- Carries the tilting push button that unlatches a pool robot's lid.
- Datum: the button's pivot axis on the centre plane; x across, y rearward, z up, in mm.
- Button: trunnions 4.3 thick at x ±28, ending at ±37.5. It tilts 11°, front down.
- At full tilt the button's underside reaches z −7.9 above (±16, −20) and must stop there.
- Its hook, 20 wide, hangs down behind the pivot from y 0 to 7.4; its tooth, at z −23.3, swings 4.4 rearward.
- Return spring: 7.5 outside, 0.6 wire, standing at y −14 between z −12.6 and −3.6. It pushes with 4 to 7 N.
- Lid: two bosses for 4 mm screws at (±47, −4), faces at z −12.6. Pads on the lid keep the trunnions from rising.
- Nothing may hang below z −19.
- Pool water, weekly use, 30,000 a year.

The button turns in this part without grease and under water, so it is acetal: it slides well and hardly swells. One injection moulding does every job.

A 3 mm plate lies against the lid's bosses. Two saddles at x ±28.2 have slots 4.6 mm wide for the 4.3 mm trunnions. They open upward, so the button drops in before the carrier is screwed to the lid, and the lid's pads then keep it there. Small cheeks outside the trunnions' ends leave about 0.8 mm and centre the button.

Two posts at y −20 end at z −7.9 and stop the tilt at 11°, so a hard push doesn't crush the spring. The spring stands round a tapered peg 4.7 mm thick, well inside its 6.3 mm bore. The plate's rear edge has a notch 28 mm wide, open to the rear, where the hook passes and swings.

CAD program (build123d, mm):

```python
"""Latch carrier, drawn in the robot's frame: y from the front axle, z from the floor. The brief's datum, the button's pivot axis, lies at y 34, z 241.6."""

import math
from build123d import *

SIDES = (-1, 1)
FAR = 500  # beyond the robot
CLEAR_D = 4.4
SEAT = 3
LATCH = (34, 241.6)
TRUNNION_D = 4.2
TRUNNION_X = 37.5
CARRIER_Z = 229
LATCH_SCREWS = [(s * 47, 30) for s in SIDES]
SPRING_Y = 20
SPRING_D = 7.5
SPRING_WIRE = 0.6
SADDLE_X = 28.2
LATCH_STOP_Z = 233.7


def whole(half):
    """An outline from its right half."""
    return [*half, *((-x, *rest) for x, *rest in half[::-1] if x)]


def oblong(width, length, radius=0, at=(0, 0)):
    return [(at[0] + a * width / 2, at[1] + b * length / 2, radius) for a, b in ((1, -1), (1, 1), (-1, 1), (-1, -1))]


def turns(corners):
    """Each corner with its radius and the directions in and out of it."""
    points = [Vector(c[0], c[1]) for c in corners]
    return [(p, c[2] if len(c) > 2 else 0, (p - points[k - 1]).normalized(), (points[(k + 1) % len(points)] - p).normalized())
            for k, (p, c) in enumerate(zip(points, corners))]


def grown(corners, amount):
    """An outline offset outward."""
    amount *= math.copysign(1, sum(a[0] * b[1] - a[1] * b[0] for a, b in zip(corners, [*corners[1:], corners[0]])))
    out = []
    for p, radius, before, after in turns(corners):
        q = p + (before + after).cross(Vector(0, 0, 1)) * (amount / (1 + before.dot(after)))
        out.append((q.X, q.Y, radius and max(radius + amount * math.copysign(1, before.cross(after).Z), 0.5)))
    return out


def outline(corners):
    """A face from corners (u, v) or (u, v, radius)."""
    ends, edges = [], []
    for p, radius, before, after in turns(corners):
        half = math.radians(before.get_angle(after)) / 2
        ends.append((p - before * radius * math.tan(half), p + after * radius * math.tan(half),
                     p + (after - before).normalized() * radius * (1 / math.cos(half) - 1) if radius * half > 1e-6 else None))
    for (_, last, _), (start, end, middle) in zip([ends[-1], *ends], ends):
        edges.append(Edge.make_line(last, start))
        if middle is not None:
            edges.append(Edge.make_three_point_arc(start, middle, end))
    face = Face(Wire(edges))
    return face if face.normal_at().Z > 0 else -face


def prism(corners, start=-FAR, end=FAR, draft=0.0, plane=Plane.XY):
    """An outline drawn from start to end along the plane's normal; draft narrows it toward the end."""
    first = plane.offset(start) * outline(corners)
    if not draft:
        return Solid.extrude(first, plane.z_dir * (end - start))
    last = plane.offset(end) * outline(grown(corners, -abs(end - start) * math.tan(math.radians(draft))))
    return Solid.make_loft([first.outer_wire(), last.outer_wire()], ruled=True)


def peg(at, d, start, end, draft=1.0, plane=Plane.XY):
    """A round boss or hole, of diameter d at start; draft narrows it toward the end."""
    base = Plane(plane.from_local_coords((at[0], at[1], start)), plane.x_dir, plane.z_dir * math.copysign(1, end - start))
    length = abs(end - start)
    return Solid.make_cone(d / 2, d / 2 - length * math.tan(math.radians(draft)), length, base) if draft else Solid.make_cylinder(d / 2, length, base)


(y, z), slot = LATCH, TRUNNION_D + 0.4
with BuildPart() as carrier:
    with BuildSketch(Plane.XY.offset(CARRIER_Z - SEAT)):
        add(outline(whole([(54, 12, 6), (54, 43, 6), (14, 43), (14, 29, 2)])))
        with Locations(LATCH_SCREWS):
            Circle(CLEAR_D / 2, mode=Mode.SUBTRACT)
    extrude(amount=SEAT)
    for s in SIDES:
        add(prism(oblong(3.2, 12, at=(s * SADDLE_X, y)), CARRIER_Z, z + 1, 1))
        add(prism(oblong(slot, 20 + slot, slot / 2 - 0.01, (y, z + 10)), s * (SADDLE_X - 4), s * TRUNNION_X, plane=Plane.YZ), mode=Mode.SUBTRACT)
        add(prism(oblong(2, 8, at=(s * (TRUNNION_X + 1.6), y - 1)), CARRIER_Z, z, 1))  # keeps the button in the middle
        add(prism(oblong(8, 2.4, at=(s * 16, 14)), CARRIER_Z, LATCH_STOP_Z, 1))  # ends its travel
    add(peg((0, SPRING_Y), SPRING_D - 2 * SPRING_WIRE - 1.6, CARRIER_Z, CARRIER_Z + 2.5, 10))

result = carrier.part
```
